Needed: a handle for a liquid waste tank that hangs at the back of a robot's tip bin. The hand must stay clear of the liquid, and a latch on the bin's front must hold the tank down through this handle.

Distances run rearward from the bin's front face, heights from its rim.
- The rim is 11 mm deep; behind it the bin is 120 mm wide inside.
- The tank's front plate stands at 75.5 mm, is 118 wide and reaches from rim level to 66 below.
- The latch's upright stands 4 mm before the front face. From it a centred tooth, 12 wide and 1 thick, slopes down at 45° until its upper edge meets the face 4.2 mm below the rim. It is sprung and gives way to a part pushed down.

Used tips fall between tank and rim: keep 100 x 50 mm open. The full tank weighs 3.1 N, centred at 87 mm. Reagents, ethanol, washing. Quantity: 150 a year.

The handle has to reach from the tank over the bin's rim without closing the mouth. A U-shaped strap does this, folded from 1 mm stainless 304 like the vessels it is washed with. Its arms are welded to the tank's front plate, outside the liquid.

The strap stands on edge, 10 mm high, so each arm takes only 1 mm of the mouth; 111 x 58 mm stays open. Held level by the front bar, the full tank gives 3.1 N x 70 mm = 220 Nmm. Gripped in the middle, the bar twists at 3 x 110 / (10 x 1²) = 33 MPa.

From the bar a tongue 31 mm wide rises, crosses the rim 0.2 above it and turns down 0.8 before the bin's face. This end is the hasp. Its slot, 15 mm wide, gives the 12 mm tooth 1.5 at each side. The 2.7 mm of metal below the slot catches under the tooth if someone lifts the tank while it is latched.

The slot runs up through the fold and on along the top to 5 mm behind the hasp's outer face. If it closed 0.3 mm above the tooth, its upper edge would be 1.3 mm from the start of the fold, where 1 mm sheet needs at least 2, and folding would bulge this edge toward the tooth. On the top the slot ends 3 mm past the fold, and 8 mm of sheet remains at each side of it.

The model, in build123d:

```python
"""Tank bail. The origin lies midway across the bin, 55 behind its front face and 16 below its rim; y runs rearward, z up."""

import math
from build123d import *

BIN_W = 122
BIN_L = 90
BIN_TOP = 16
BIN_LIP = 10
TANK_Y = 32
TANK_L = 21
BIN_FRONT = -BIN_L / 2 - BIN_LIP
TONGUE_W = 31
LEAF_TOP = 13.5
TOOTH_W = 12
Z = Vector(0, 0, 1)
CUT = Mode.SUBTRACT


def both(half, centre=0):
    return centre - half, centre + half


def rect(u0, u1, v0, v1, r=0, mode=Mode.ADD):
    with Locations(((u0 + u1) / 2, (v0 + v1) / 2)):
        RectangleRounded(abs(u1 - u0), abs(v1 - v0), r, mode=mode) if r else Rectangle(abs(u1 - u0), abs(v1 - v0), mode=mode)


def pad(x0, x1, y0, y1, z0, z1, r=0, mode=Mode.ADD, plane=Plane.XY, draft=0):
    """A rectangle with corner radius r, sketched on a plane and extruded from z0 to z1."""
    with BuildSketch(plane.offset(z0), mode=Mode.PRIVATE) as outline:
        rect(x0, x1, y0, y1, r)
    extrude(outline.sketch, z1 - z0, dir=plane.z_dir, taper=draft, mode=mode)


def corners(sketch, *points):
    return [min(sketch.vertices(), key=lambda v: math.dist((v.X, v.Y), p)) for p in points]


def folded(plane, line, t, start, end, radii=None):
    """Sheet of thickness t on the left of a line, bent at each corner to an inside radius (t, if not given)."""
    line = [Vector(p) for p in line]
    normals = [Z.cross(b - a).normalized() for a, b in zip(line, line[1:])]
    pairs = list(zip(normals[:1] + normals, normals + normals[-1:]))
    other = [p + (a + b) * (t / (1 + a.dot(b))) for p, (a, b) in zip(line, pairs)]
    with BuildSketch(plane.offset(start), mode=Mode.PRIVATE) as section:
        Polygon(*line, *other[::-1], align=None)
        for k, r in enumerate(radii or [t] * (len(line) - 2), 1):
            inside, outside = (other[k], line[k]) if pairs[k][0].cross(pairs[k][1]).Z > 0 else (line[k], other[k])
            fillet(corners(section, (inside.X, inside.Y)), r)
            fillet(corners(section, (outside.X, outside.Y)), r + t)
    extrude(section.sketch, end - start, dir=plane.z_dir)


half, root, front, high, hasp = BIN_W / 2 - 4.5, TANK_Y - TANK_L / 2 - 1, 6 - BIN_L / 2, BIN_TOP + 0.2, BIN_FRONT - 0.8
with BuildPart() as part:
    folded(Plane.XY, [(-half, root), (-half, front), (half, front), (half, root)], 1, 3, 13)
    folded(Plane.YZ, [(hasp, 8), (hasp, high), (front, high), (front, 10)], 1, *both(TONGUE_W / 2))
    pad(*both(TOOTH_W / 2 + 1.5), hasp - 2, hasp + 4, LEAF_TOP - 2.8, high + 2, mode=CUT)  # runs through the fold, which would bulge an edge close below it

result = part.part
```
